- What it does: closes the top of a bicycle's steering column. Its screw pulls the column up and the clamp above the bearings down, to take out bearing play.
- Underneath: the clamp's flat top face, with a 28.65 mm bore. The column ends 3 mm below that face.
- Screw: M6 button head, 10.5 mm across and 3.3 mm high, on the column's axis.
- Above: a folding joint closes over the cap, swinging about a pin whose axis lies 34 mm from the column's, level with the clamp's top face. It leaves a round recess 33 mm in diameter and 9 mm deep, and nothing may touch it.
- Load: about 1 kN while the bearings are adjusted. Afterwards the clamp holds the setting.
- Wet and salty when the joint is open.
- 30,000 a year.

The recess and the bore leave little choice of diameter. At 31 mm the cap clears the recess by 1 mm all round and rests on a ring 1.2 mm wide round the bore.

The joint's swing sets that size. As it opens, the far side of the recess's rim runs 50.5 mm from the pin's axis. A 32 mm cap would clear the shut recess by 0.5 mm, and the top edge of a centred one would reach √(50² + 5²) = 50.25 mm. But the screw's play in its hole lets the cap sit 0.3 mm off centre: that edge would then reach 50.55 mm and foul the joint by 0.05 mm. At 31 mm it reaches √(49.8² + 5²) = 50.05 mm even off centre, and clears the swinging rim by 0.45 mm. The ring under the cap is then 0.9 mm wide at the narrowest.

The screw pulls in the middle of an unsupported 28.65 mm span, so the cap should be as thick as the room allows. With 5 mm of plate and a 3.3 mm screw head the stack is 8.3 mm, 0.7 mm below the recess's roof. The 3 mm gap to the column's end lets the cap pull the bearings together before anything bottoms.

It is a flat disc with a 6.6 mm hole, blanked from mild steel S235. The hole is wider than the plate is thick, so the punch can stand it. Tumbling removes the burr that would keep the disc from lying flat, and zinc plating protects it.

The model, in FreeCAD:

```python
"""Top cap."""

import FreeCAD as App
import Part
from FreeCAD import Vector

CAP_D = 31  # clears the recess's rim as the joint swings, even off centre
CAP_T = 5

bore = 6.6

cap = Part.makeCylinder(CAP_D / 2, CAP_T)
result = cap.cut(Part.makeCylinder(bore / 2, CAP_T + 2, Vector(0, 0, -1)))

Part.show(result)
```
